An auger drive slides up and down this mast to screw ground anchors in, pushed with 15 kN and turning with up to 600 N m. The slide is a square sleeve 239 mm long with a 72.9 mm bore, running in grease. Measured from the mast's pivot, its top edge is 100 mm below at the highest position and 860 mm below at the lowest, where at least 120 mm of it must still be guided. The mast's axis is 96 mm beside the auger's, and the feed cylinder pushes 75 mm beyond the mast on the far side. Its upper rod stands further out, and pushes back on a plate between the cheeks 129 mm beyond the mast. Two cheek plates 70 mm apart hold the upper end, reaching 265 mm above the pivot. A 4 mm cap is welded onto each end of the mast: the upper one ends level with the cheeks, the lower one keeps the end square under the slide. Make 60 a year for muddy sites.

The cylinder and the soil push on opposite sides of the mast, 171 mm apart, so the slide tries to tip with 15 kN x 0.171 m = 2.6 kN m. The upper rod pushes back 225 mm from the auger's axis, so the mast's bending grows toward the cheeks, to 15 kN x 0.225 m = 3.4 kN m at most. The mast must carry that, plus the auger's torque, while staying straight enough to slide on.

Stock S355 hollow section, 70 x 70 x 5 mm, does it as sawn. It fills the gap between the cheeks and leaves about 1.5 mm a side in the sleeve for grease and grit. Its section modulus of about 24,200 mm³ gives 140 MPa at most, of the steel's 355, and the torque adds some 14 MPa of shear.

The length is 1,253 mm, from 261 mm above the pivot to 992 mm below. At the bottom of the stroke 132 mm of the slide is still on the tube. There are no holes, so nothing catches the sleeve.

CAD program (CadQuery, mm):

```python
"""Mast tube, upright on its own axis: z = 0 is its lower end, 992 below the mast's pivot."""

import cadquery as cq

MAST_W = 70
MAST_Z = (-992, 261)


def box_section(w, h, wall):
    """Cold-formed hollow section, EN 10219."""
    inside = cq.Sketch().rect(w - 2 * wall, h - 2 * wall).vertices().fillet(wall).reset()
    return cq.Sketch().rect(w, h).vertices().fillet(2 * wall).reset().face(inside, mode="s")


section = box_section(MAST_W, MAST_W, 5)
length = MAST_Z[1] - MAST_Z[0]

result = cq.Workplane("XY").placeSketch(section).extrude(length)
```
